The last piece of a robot arm carries the customer's tool and houses a small circuit board. Datum: centre of the tool face, z into the arm.

- Tool side to ISO 9409-1-50-4-M6: 63 mm boss, 31.5 H7 recess, M6 threads on a 50 mm circle at 45° and every 90°, 6 mm dowel hole on it at 90°
- Arm side: a 75 mm spigot from z = 29.7 to z = 38.7, where the joint's 90 mm housing begins; this stands still while spigot and tool turn, so the part must not touch it. Eight M3 screws enter the spigot radially at z = 34.2, every 45° from 22.5°; a 5 mm dowel at 0° stands out 4 mm
- Washers 6 mm across; heads within 86 mm diameter, under cover rings
- Board: 58 mm across, on 4 mm spacers, with M3 screws 22 mm from the axis; wires loop above it
- M8 x 1 socket with a 10 mm collar, at 225°
- 10 kg tool load; 56 Nm about the axis
- Sealed to IP54 against dust and splashing water, 3,000 a year

Nearly everything here is round and must run true, so I turn it from 6061-T6 bar, then mill and drill it. It becomes a cup: tool face below, board inside, lip for the arm's spigot on top.

The floor lies at z = 14. The M6 threads are 9.8 mm deep, and the drill's point ends at 13.3, so the holes stay blind and let in neither dust nor water. Over the recess the floor is 7.5 mm thick.

The board has three screws, at 0°, 180° and 270°. A fourth at 90° would run into the dowel hole beneath it.

The side wall is 10 mm thick. A milled flat, 12 mm high, seats the socket's collar and leaves 8.5 mm for its thread. In the lip each washer gets a flat pocket with 3 mm of metal under it. The lip ends at z = 38.4, 0.3 mm short of the housing that it turns against. To carry 56 Nm by friction, each M3 screw must clamp with 56 / (0.15 x 8 x 0.0375) = 1.2 kN. A fine groove runs round the outside at z = 28.

The model, in FreeCAD:

```python
"""Tool flange."""

import math
import FreeCAD as App
import Part
from FreeCAD import Vector


class Sizes:
    """A set of named sizes."""

    def __init__(self, r, band, spigot, flat, screw, count):
        self.r, self.band, self.spigot = r, band, spigot
        self.flat, self.screw, self.count = flat, screw, count


TOOL_OFFSET = 92.2
PITCH = {2: 0.4, 3: 0.5, 4: 0.7, 5: 0.8, 6: 1}
CLEARANCE = {2: 2.4, 3: 3.4, 4: 4.5, 5: 5.5, 6: 6.6}
WASHER = {3: (6, 0.5), 4: (8, 0.8), 5: (9, 1), 6: (11, 1.6)}  # ISO 10673, small series, captive
LEAD_IN = 0.5
SMALL_RING = Sizes(r=45, band=9, spigot=37.5, flat=40.5, screw=3, count=8)
LIP_SINK = 2
LIP_GAP = 0.3
SHOULDER = 2.5
POCKET_CORNER = 2.5
KEY = 5
KEY_SLOT = 5.04


class Module:
    """Sizes of the arm's last joint. Its heights count from a point on the axis, TOOL_OFFSET above the tool face; the flange uses only r and spigot_end."""

    def __init__(self, ring, out):
        self.r = ring.r
        self.spigot_end = -out - ring.band


SMALL = Module(ring=SMALL_RING, out=53.5)
TOOL_HIGH = TOOL_OFFSET + SMALL.spigot_end
TOOL_BOSS, TOOL_STEP, TOOL_RECESS, TOOL_BOLTS, TOOL_DOWEL, TOOL_THREAD = 63, 6.5, 31.5, 25, 6, 9.8
TOOL_FLOOR = 14
TOOL_BOARD_SCREWS = 22
TOOL_SOCKET_Z, TOOL_SOCKET_AT, TOOL_FLAT, TOOL_FLAT_HIGH = 21, 225, 43.5, 12
TOOL_SEAM_Z, TOOL_SEAM, TOOL_SEAM_DEEP = 28, 0.8, 0.5  # the fine groove below the cover rings


def sin(a):
    return math.sin(math.radians(a))


def cos(a):
    return math.cos(math.radians(a))


def tan(a):
    return math.tan(math.radians(a))


def polar(r, a):
    return r * cos(a), r * sin(a)


def chamfered(corners):
    """The outline through corners (r, z); a third number breaks that corner."""
    points = []
    for k, (r, z, *size) in enumerate(corners):
        for other in (corners[k - 1], corners[(k + 1) % len(corners)]) if size else ():
            share = size[0] / math.dist((r, z), other[:2])
            points.append((r + (other[0] - r) * share, z + (other[1] - z) * share))
        points += [] if size else [(r, z)]
    return points


def turned(corners):
    """A body of revolution about z."""
    points = [Vector(r, 0, z) for r, z in chamfered(corners)]
    section = Part.Face(Part.makePolygon(points + points[:1]))
    return section.revolve(Vector(0, 0, 0), Vector(0, 0, 1), 360)


def ring(inner, outer, low, high):
    return turned([(inner, low), (outer, low), (outer, high), (inner, high)])


def blind_hole(d, deep, core=None, drilled=None):
    """A hole from z = 0 downward: d to deep, then the drill's size, ending in its 118 degree point."""
    core, drilled = core or d - PITCH[d], drilled or deep + 2 * PITCH[d]
    return turned([(0, 0), (0, -drilled - core / 2 * tan(31)), (core / 2, -drilled), (core / 2, -deep), (d / 2, -deep), (d / 2, 0)])


def radial(r, z, angle):
    """A place on a cylinder, its z pointing outward."""
    turn = App.Rotation(Vector(0, 0, 1), angle) * App.Rotation(Vector(0, 1, 0), 90)
    return App.Placement(Vector(*polar(r, angle), z), turn)


def screw_angles(c):
    return [(k + 0.5) * 360 / c.count for k in range(c.count)]


def pocket_wide(c):
    return WASHER[c.screw][0] + 2 * POCKET_CORNER + 1


def slot_floor(c):
    return (c.band - KEY) / 2 - 0.5


def bolt_places(r, count):
    return [polar(r, (k + 0.5) * 360 / count) for k in range(count)]


def lip(c):
    """The lip of a connection, standing on z = 0: a bore for the spigot, a pocket for each screw's head, and the dowel's slot."""
    high = c.band - LIP_GAP
    body = turned([(c.spigot, 0), (c.r - LIP_SINK, 0), (c.r - LIP_SINK, high), (c.spigot, high, LEAD_IN)])
    pocket = Part.makeBox(10, pocket_wide(c), high, Vector(c.flat, -pocket_wide(c) / 2, 0))
    pocket = pocket.makeFillet(POCKET_CORNER, [e for e in pocket.Edges if e.BoundBox.ZLength > high / 2])
    hole = Part.makeCylinder(CLEARANCE[c.screw] / 2, 10, Vector(0, 0, -5))
    for a in screw_angles(c):
        body = body.cut(pocket.rotated(Vector(0, 0, 0), Vector(0, 0, 1), a))
        body = body.cut(hole.transformed(radial(c.flat, c.band / 2, a).toMatrix()))
    return body.cut(Part.makeBox(c.r, KEY_SLOT, high, Vector(0, -KEY_SLOT / 2, slot_floor(c))))


def tool_flange_section():
    c = SMALL_RING
    return [(0, TOOL_STEP), (TOOL_RECESS / 2, TOOL_STEP), (TOOL_RECESS / 2, 0, LEAD_IN), (TOOL_BOSS / 2, 0, LEAD_IN), (TOOL_BOSS / 2, TOOL_STEP),
            (c.r, TOOL_STEP, 2.5), (c.r, TOOL_HIGH), (c.spigot - SHOULDER, TOOL_HIGH), (c.spigot - SHOULDER, TOOL_FLOOR), (0, TOOL_FLOOR)]


def tool_board_screws():
    return [polar(TOOL_BOARD_SCREWS, a) for a in (0, 180, 270)]


part = turned(tool_flange_section())
part = part.fuse(lip(SMALL_RING).translated(Vector(0, 0, TOOL_HIGH))).removeSplitter()
part = part.cut(ring(SMALL.r - TOOL_SEAM_DEEP, SMALL.r + 1, TOOL_SEAM_Z - TOOL_SEAM / 2, TOOL_SEAM_Z + TOOL_SEAM / 2))

bolt_hole = blind_hole(6, TOOL_THREAD).rotated(Vector(0, 0, 0), Vector(1, 0, 0), 180)
for x, y in bolt_places(TOOL_BOLTS, 4):
    part = part.cut(bolt_hole.translated(Vector(x, y, 0)))
dowel_hole = blind_hole(TOOL_DOWEL, 7, TOOL_DOWEL - 0.2, 7.5).rotated(Vector(0, 0, 0), Vector(1, 0, 0), 180)
part = part.cut(dowel_hole.translated(Vector(0, TOOL_BOLTS, 0)))
for x, y in tool_board_screws():
    part = part.cut(blind_hole(3, 7).translated(Vector(x, y, TOOL_FLOOR)))

# flat and M8 x 1 thread of the tool socket
socket = radial(TOOL_FLAT, TOOL_SOCKET_Z, TOOL_SOCKET_AT).toMatrix()
part = part.cut(Part.makeBox(TOOL_FLAT_HIGH, 40, 5, Vector(-TOOL_FLAT_HIGH / 2, -20, 0)).transformed(socket))
part = part.cut(Part.makeCylinder(4, 20, Vector(0, 0, -10)).transformed(socket))

result = part.removeSplitter()
Part.show(result)
```
